A crawling toy robot rests its head on two plain bushes that slide on the floor, and this piece carries one of them below a lengthwise rail, a cross axle of 4.7 mm with arms 1.84 mm thick. The bush is 7.4 mm across and 7.8 mm long with a cross hole, its slots 1.77 mm wide, stands upright, and must have its lower face 12.9 mm below the rail's axis; neighbours leave 8.2 mm along the rail and 4.3 mm above its axis. One foot may carry 5.5 N and drag with half of that, in either direction, on dry wood or lino, and the robot needs two, so two a year.

The drag runs along the rail and tips the foot fore and aft with 2.75 N × 12.9 mm, or 35 N mm, which the hub takes over its length on the rail. A push from the side tries to swing the foot round the rail, so the hub has a cross hole, which holds it by shape. The hub is 7.4 mm across and 7.8 mm wide, inside the room given.

Below it an axle end, 9 mm long and 4.7 mm over its tips, takes the bush. It ends 12.7 mm below the rail, 0.2 mm inside the bush, so the bush slides on the floor and the axle doesn't. The drag bends it where it leaves the hub: 2.75 N × 9.2 mm over a section modulus of about 7 mm³ is under 4 MPa, little for PA12.

Only friction holds the bush at its height, 1.4 mm below the hub, so this fit matters. The piece is sintered with 0.3 mm of stock on the faces that fit; then the cross hole is broached and the axle end is milled, flanks and tips, to the sizes drawn. The tips have only 0.13 mm of play in the bush, which sintering alone doesn't hold.

The part in OpenSCAD (millimetres):

```openscad
// Foot. The bushes on two of these and the first skirts behind the head hold the head by friction while the tail is drawn up, and slide when it is pushed on.
//
// The origin lies on the rail's axis; z runs along the rail, and x points down to the floor.

$fn = 96;

M = 8;
THICK = 7.8;  // a beam along its holes, and across them
WIDE = 7.4;
HOLE = 4.9;
AXLE = 4.7;
ARM = 1.84;
TUBE = 7.2;
GRIP = 0.07;  // a cross hole is this much narrower than the arms of its axle: only friction holds a gear or bush along it
LEAD_IN = 0.4;
SEAM = 0.25;
CHIN_V = -4 * M;
FOOT_V = -41;
FOOT_STUD = CHIN_V - FOOT_V;
neck = WIDE / 2;

// The section of a cross hole: the sides of its two bars grip the axle, and their flat ends clear its tips.
module cross_gap() {
    square([HOLE - GRIP, ARM - GRIP], center = true);
    square([ARM - GRIP, HOLE - GRIP], center = true);
}

// A round body from its half section, (radius, z).
module turned(points) {
    rotate_extrude() polygon(points);
}

module cross_hole(reach = M / 2) {
    linear_extrude(2 * reach, center = true) cross_gap();
}

// An axle end on z = 0, with a lead-in on its tips and flanks.
module stud(long, tips = AXLE, taper = LEAD_IN) {
    intersection() {
        for (turn = [0, 90])
            rotate([90, 0, turn])
                linear_extrude(M, center = true)
                    polygon([
                        [ARM / 2, -0.5], [ARM / 2, long - 0.6], [ARM / 2 - 0.3, long],
                        [0.3 - ARM / 2, long], [-ARM / 2, long - 0.6], [-ARM / 2, -0.5]
                    ]);
        turned([[0, -1], [tips / 2, -1], [tips / 2, long - taper], [tips / 2 - LEAD_IN, long], [0, long]]);
    }
}

module tube(long) {
    turned([[0, 0], [TUBE / 2, 0], [TUBE / 2, long - SEAM], [TUBE / 2 - SEAM, long], [0, long]]);
}

difference() {
    union() {
        cylinder(r = WIDE / 2, h = THICK, center = true);
        rotate([0, 90, 0]) tube(neck);
        translate([neck, 0, 0]) rotate([0, 90, 0]) stud(FOOT_STUD);
    }
    cross_hole();
}
```
